Inside a corkscrew's arm, a small claw has to swing out by itself when it passes the bottle's rim. This spring moves it. The claw turns on a 3 mm rivet, and its flanks leave 6.9 mm between them. Its tip is 18 mm from the rivet. It swings 27.5°, from pressed in to fully out, where it stands 23° off the arm. In that outer position, 8 mm toward the tip, the claw's web is 3 mm from the rivet's axis on one side and the arm's web about 3.5 mm on the other. The spring pushes these two apart. Pressing the claw in should take under 1 N at the tip, and the spring carries no cork load. It lives in wine and water; 100,000 a year.

The force is tiny and the rivet is already there, so a torsion spring coiled round it needs no fixing of its own. The wire is 0.4 mm stainless spring wire. The coil tightens as its legs are pressed together, so it is wound to an inside diameter of 3.3 mm. That comes down to 3.2 mm with the claw out, as drawn, and to just over 3.1 mm with the claw pressed in, which still leaves about 0.07 mm all round the rivet.

About 5.4 turns at 0.7 mm pitch take some 4 mm of the 6.9 mm between the flanks. The open pitch keeps the turns from rubbing. Two straight legs, 8 mm long, reach toward the tip, one to the claw's web and one to the arm's.

The legs are wound 60° wider than they sit with the claw out, so there is still a push at the end of the swing. By the usual torsion formula this gives about 4 N mm out and 5.6 N mm in, or 0.3 N at the tip.

CAD program (CadQuery, mm):

```python
"""Claw spring, drawn as it sits with the claw out; it is wound with its legs 60 degrees wider and its coil 3.3 inside.
Coil about z; the first leg comes in along +y to (SPRING_R, 0, 0)."""

import cadquery as cq

SPRING_WIRE, SPRING_R, SPRING_TURNS, SPRING_PITCH, SPRING_LEG = 0.4, 1.8, 5, 0.7, 8
SPRING_UPPER = 7.3
SPRING_LOWER = 34.2
SPRING_WIND = 360 * SPRING_TURNS + 180 - SPRING_UPPER - SPRING_LOWER
SPRING_L = SPRING_PITCH * SPRING_WIND / 360

coil = cq.Wire.makeHelix(SPRING_PITCH, SPRING_L, SPRING_R)
spring = (
    cq.Workplane("XZ")
    .moveTo(SPRING_R, 0)
    .circle(SPRING_WIRE / 2)
    .sweep(cq.Workplane(obj=coil), isFrenet=True)
)
for end in spring.faces("%PLANE").vals():
    leg = cq.Solid.extrudeLinear(end, end.normalAt() * SPRING_LEG)
    spring = spring.union(cq.Workplane(obj=leg))

result = spring
```
